- Inside a rack, the spare lengths of five cables, 6 to 12 mm thick, hang in loops. This part carries them, each turn tied beside the next.
- It runs from front to rear. Datum: the screw in its front support.
- Front support: a beam 40 mm wide, running across, with an M5 thread in its middle.
- Rear support: the foot of a stem, 302 mm behind the datum. The foot is 28 mm wide, reaches 14 mm ahead of its M5 thread and 12 mm behind it, and holds the hanger from above. Its underside lies 2 mm higher than the beam's top.
- Loops hang between the supports and up to 85 mm behind the stem's thread. 19 turns must find a place, with one place left free between neighbouring cables.
- Load: about 4 kg of cable, and 100 N in all when someone pulls on it.
- Room: it must end within 420 mm of the datum.
- 18 to 30 °C, dry. 60 a year.

Each turn of cable needs its own tie, and the whole row must hang from two screws. I use a slotted channel in 2 mm DC01, laser cut, folded and zinc plated.

- **Section:** 28 mm wide with 18 mm flanges turned down. With 100 N midway, it sees 100 × 302 / 4 / 280 = 27 MPa at a slot. Flat strip would see about 700 MPa and fold.
- **Slots:** 25 of 12 x 4 mm at 13 mm pitch, so that 12 mm cables lie side by side. The 9 mm webs between them take the ties.
- **Gap in the row:** there are 19 slots ahead of the stem's foot and 6 behind it. A slot under the foot couldn't be threaded.
- **Tongue:** at the front only the flat top goes on, 18 mm wide, and lies on the beam. The flanges begin 2 mm behind the beam's edge, as they would otherwise foul it.
- **Screw holes:** 5.5 mm, one in the tongue and one under the stem's foot.

The model, in CadQuery:

```python
"""Hank hanger. Slotted channel, with a tongue that lies on the beam; its top on z = 0, y toward the rear, with the datum screw at y = -65."""

import cadquery as cq

CLEAR = {2.9: 3.2, 3: 3.4, 4: 4.5, 5: 5.5, 6: 6.6, 10: 11, 12: 13.5}
BOLT_EDGE = 12  # from an M5 or M6 screw to the end of its flange
THICK_T = 2
CROSS_BAR_Y = 225
HANK_PITCH = 13
HANK_ARMS = (range(-2, 16), range(20, 25))
HANK_ARM = (28, 18)
HANK_SLOT = (12, 4)
BEAM_Y = -65
BEAM_W = 40


def channel(w, depth, t, y0, y1):
    """Channel along y with its back on z = 0 and its flanges toward -z; each bend has an inside radius of t."""
    return (
        cq.Workplane("XY", origin=(0, y0, -depth))
        .box(w, y1 - y0, depth, centered=(True, False, False))
        .faces(">Z")
        .edges("|Y")
        .fillet(2 * t)
        .faces("<Z or <Y or >Y")
        .shell(-t)
    )


slots, relief = [HANK_PITCH * (k - 0.5) for arm in HANK_ARMS for k in (*arm, arm.stop)], 2.5 * THICK_T
front = BEAM_Y + BEAM_W / 2 + THICK_T

tongue = (
    cq.Workplane("XY", origin=(0, BEAM_Y + BEAM_W / 2 - BOLT_EDGE, -THICK_T))
    .box(HANK_ARM[0] - 2 * relief, BEAM_W, THICK_T, centered=(True, True, False))
    .edges("|Z")
    .fillet(THICK_T)
)

hanger = (
    channel(*HANK_ARM, THICK_T, front, slots[-1] + relief)
    .union(tongue)
    .copyWorkplane(cq.Workplane("XY"))
    .pushPoints([(0, y) for y in slots])
    .rect(*HANK_SLOT)
    .cutBlind(-THICK_T)
    .copyWorkplane(cq.Workplane("XY"))
    .pushPoints([(0, BEAM_Y), (0, CROSS_BAR_Y + BOLT_EDGE)])
    .hole(CLEAR[5])
)

result = hanger
```
